In the small gearboxes of a toy, this gear takes the drive from one shaft to the next, slowing it four to one at each mesh. It turns freely on a fixed 2 mm steel pin. A 9-tooth pinion, module 0.5 and 20°, drives it from 11.25 mm away. It in turn drives a 36-tooth wheel, up to 3 mm wide, 11.25 mm away on the other side. Along the pin there is 5.4 mm of room. In a jam it pushes that wheel with 13 N at the pitch line. It is greased once, for life. A toy holds eight, which makes 480,000 a year.

Four to one at both meshes means a 36-tooth wheel and a 9-tooth pinion in one piece. Acetal runs well on steel and on itself, and moulds accurately. The wheel is 1.6 mm thick and the pinion 3.4 mm long, 5 mm together, with a 2.1 mm bore.

Nine standard teeth would be undercut at the root. So the pinion's teeth are shifted outward by 0.45 module and the wheel's inward by the same, which keeps the 11.25 mm centres. The roots are rounded.

The pinion carries the worst load. Its teeth are 0.85 mm thick at the root and 0.88 mm high, so 13 N at the tip of one gives 13 × 0.88 / (3 × 0.85² / 6) = 32 MPa. Acetal yields at about twice that.

The pin gate is on the wheel's face, in a ring sunk by 0.5 mm, so its stub cannot rub on a neighbour.

CAD program (build123d, mm):

```python
"""Compound gear."""

from math import acos, copysign, cos, degrees, pi, radians, sin, tan
from build123d import *

PLAN = Plane.XY
MODULE, PINION_TEETH, WHEEL_TEETH = 0.5, 9, 36
NECK_MODULE = 0.7
SHIFT, WHEEL_ADDENDUM, ROOT_ROUND = 0.45, 0.95, 0.2  # in modules
MESH = {MODULE: (0.75, 0.25, 0.09), NECK_MODULE: (0.85, 0.35, 0.16)}  # the pinion's addendum and the tip clearance in modules, the backlash in mm
FACE_W = 1.6
PINION_W = 3.4
DISH_R, DISH = (2.6, 7), 0.5  # a ring sunk in each wheel takes the gate's mark
RUN_D = 2.1


def polar(r, angle, centre=(0, 0)):
    return centre[0] + r * cos(radians(angle)), centre[1] + r * sin(radians(angle))


def outline(corners, on=PLAN, at=0):
    """A closed wire through corners (u, v, radius) on a plane."""
    n, pts = len(corners), [Vector(c[0], c[1], at) for c in corners]
    ways = [(pts[(i + 1) % n] - pts[i]).normalized() for i in range(n)]
    half = [acos(max(-1, min(1, ways[i - 1].dot(ways[i])))) / 2 for i in range(n)]
    want = [(c[2] if len(c) > 2 else 0) * tan(h) for c, h in zip(corners, half)]
    room = [min(1, 0.94 * (pts[(i + 1) % n] - pts[i]).length / max(want[i] + want[(i + 1) % n], 1e-9)) for i in range(n)]
    reach = [want[i] * min(room[i - 1], room[i]) for i in range(n)]
    edges, to = [], on.from_local_coords
    for i, p in enumerate(pts):
        if reach[i]:
            crown = p + (ways[i] - ways[i - 1]).normalized() * (reach[i] * tan(half[i] / 2))
            edges.append(Edge.make_three_point_arc(to(p - ways[i - 1] * reach[i]), to(crown), to(p + ways[i] * reach[i])))
        edges.append(Edge.make_line(to(p + ways[i] * reach[i]), to(pts[(i + 1) % n] - ways[i] * reach[(i + 1) % n])))
    return Wire(edges)


def rod(at, lo, hi, d, on=PLAN, draft=0):
    """A round of diameter d at lo that narrows toward hi by the draft (widens, if it is negative)."""
    base = Plane(on.from_local_coords((*at, lo)), on.x_dir, on.z_dir * copysign(1, hi - lo))
    base = Plane(base.origin, (base.x_dir * 3 + base.y_dir * 2).normalized(), base.z_dir)
    if not draft:
        return Solid.make_cylinder(d / 2, abs(hi - lo), base)
    return Solid.make_cone(d / 2, d / 2 - abs(hi - lo) * tan(radians(draft)), abs(hi - lo), base)


def turned(profile, at=(0, 0), on=PLAN):
    """A profile of corners (r, height, radius) turned about a plane's normal."""
    origin = on.from_local_coords((*at, 0))
    across = (on.x_dir * 3 + on.y_dir * 2).normalized()
    return Solid.revolve(Face(outline(profile, Plane(origin, across, across.cross(on.z_dir)))), 360, Axis(origin, on.z_dir))


def gear_outline(teeth, phase=0, at=0, module=MODULE):
    """Stub involute teeth at 20 degrees, with round roots; the pinion is shifted out and its mate in."""
    addendum, clearance, backlash = MESH[module]
    shift, own, mates = (SHIFT, addendum, WHEEL_ADDENDUM) if teeth == PINION_TEETH else (-SHIFT, WHEEL_ADDENDUM, addendum)
    pitch = module * teeth / 2
    base, tip, root = pitch * cos(radians(20)), pitch + module * (shift + own), pitch + module * (shift - mates - clearance)
    involute = lambda r: tan(acos(base / r)) - acos(base / r)
    half = lambda r: degrees((module * (pi / 2 + 2 * shift * tan(radians(20))) - backlash / 2) / (2 * pitch) + involute(pitch) - involute(max(r, base)))
    foot = root + ROOT_ROUND * module
    flank, edges = (foot, (max(foot, base) + tip) / 2 - 0.3 * module, tip), []
    for k in range(teeth):
        angle = phase + 360 * k / teeth
        up, down = ([Vector(*polar(r, angle + s * half(r)), at) for r in flank] for s in (-1, 1))
        gap, following = Vector(*polar(root, angle + 180 / teeth), at), Vector(*polar(foot, angle + 360 / teeth - half(foot)), at)
        edges += [Edge.make_three_point_arc(*up), Edge.make_line(up[2], down[2]), Edge.make_three_point_arc(*down[::-1]), Edge.make_three_point_arc(down[0], gap, following)]
    return Face(Wire(edges))


def dish(face, inward):
    (r0, r1), floor = DISH_R, face + inward * DISH
    return turned([(r0 - 0.2, face - inward * 0.2), (r0, floor), (r1, floor), (r1 + 0.2, face - inward * 0.2)])


with BuildPart() as gear:
    extrude(gear_outline(PINION_TEETH), PINION_W)
    extrude(gear_outline(WHEEL_TEETH, 180 / WHEEL_TEETH, PINION_W), FACE_W)
    add([rod((0, 0), -1, PINION_W + FACE_W + 1, RUN_D), dish(PINION_W + FACE_W, -1)], mode=Mode.SUBTRACT)

result = gear.part
```
